A robot cleaner looks for stairs with an infrared lamp and a receiver that point at the floor. This part holds their windows, and must stop any light from crossing directly from one to the other.

Heights are from the floor, plan positions from the sensor's centre, in mm. The chassis has a hole 13.6 × 6.8 at z 10, corner radius 1.2, which widens by 0.6° a side up to a seat 17 × 10.4 at z 14.4. The circuit board's underside is at z 20, and the board is screwed down beside the seat, onto a boss that also ends at z 20. Lamp and receiver hang from it at x ±3.1. Each window is a disc 4.1 across and 1.2 thick, with a nose 3.0 across and 0.9 long pointing down.

It sits close to dusty floors and gets knocked by grit. Four per cleaner, so 240,000 a year.

Light must not leak through the material itself, so the cup is ABS filled with carbon black, which stops infrared. It is a small injection moulding without slides.

Lamp and receiver each get a tunnel of 4.8 × 4.6. The web between them is 1.4 at the top and widens to 3.1 between the windows' noses. It runs right down to the outer face, so no light can pass sideways through a shared pane.

Each window drops in from above onto a ledge at z 11.3 and is glued there, with its nose flush with the cup's face. Dirt then finds no pocket.

The foot, 13.45 × 6.65, enters the chassis hole with 0.24 of play and ends at z 10.4, 0.4 inside the underside, where sills do not scrape it. A shoulder 15.6 × 9 rests on the seat and ends at z 20. The board traps it there, so the cup needs no screw of its own. As the board's boss ends at the same height, nothing squeezes the cup, and tolerance can leave a hairline gap over the web. Lamp and receiver both face down, but a lamp also sheds some light from its sides, which can cross there straight to the receiver and pass for a floor. So the cup as drawn does not stop all direct light: a bead of black silicone must go along the top of the web just before the board is screwed down.

The part in OpenSCAD (millimetres):

```openscad
// Cliff cup.
// Opaque. Lamp and receiver each have a tunnel and a window of their own; the web between them runs down to the outer face.

$fn = 96;

SIDES = [1, -1];
DRAFT = 1;
FINE_DRAFT = 0.6;
UNDERSIDE = 10;
CLIFF_SEAT = 14.4;
CLIFF_TOP = 20;
CLIFF_EYES = 3.1;
CLIFF_FACE = UNDERSIDE + 0.4;
CLIFF_PUPIL = 3.1;
CLIFF_LEDGE = UNDERSIDE + 1.3;
CLIFF_PANE = 4.2;
CLIFF_PANE_T = 1.2;
eps = 0.01;

pane_top = CLIFF_LEDGE + CLIFF_PANE_T;

// A rounded oblong set at z0 and drawn to z1. It narrows by the draft angle on the way.
// lead continues the same taper a little behind z0.
module prism(length, width, radius, z0, z1, angle = DRAFT, lead = 0) {
    h = abs(z1 - z0);
    translate([0, 0, z0])
        mirror([0, 0, z1 < z0 ? 1 : 0])
            hull()
                for (x = SIDES, y = SIDES)
                    translate([x * (length / 2 - radius), y * (width / 2 - radius), -lead])
                        cylinder(h = h + lead,
                                 r1 = radius + lead * tan(angle),
                                 r2 = radius - h * tan(angle));
}

// A round hole, d across, from z0 up to z1.
module peg(d, z0, z1) {
    translate([0, 0, z0])
        cylinder(h = z1 - z0, d = d);
}

module cliff_cup() {
    difference() {
        union() {
            prism(15.6, 9, 1.5, CLIFF_SEAT, CLIFF_TOP);
            prism(13.45, 6.65, 1.2, CLIFF_SEAT, CLIFF_FACE, FINE_DRAFT, lead = eps);
        }
        for (side = SIDES)
            translate([side * CLIFF_EYES, 0, 0]) {
                prism(4.8, 4.6, 1, CLIFF_TOP, pane_top, FINE_DRAFT, lead = eps);
                peg(CLIFF_PANE, CLIFF_LEDGE, pane_top + eps);
                peg(CLIFF_PUPIL, CLIFF_FACE - eps, CLIFF_LEDGE + eps);
            }
    }
}

cliff_cup();
```
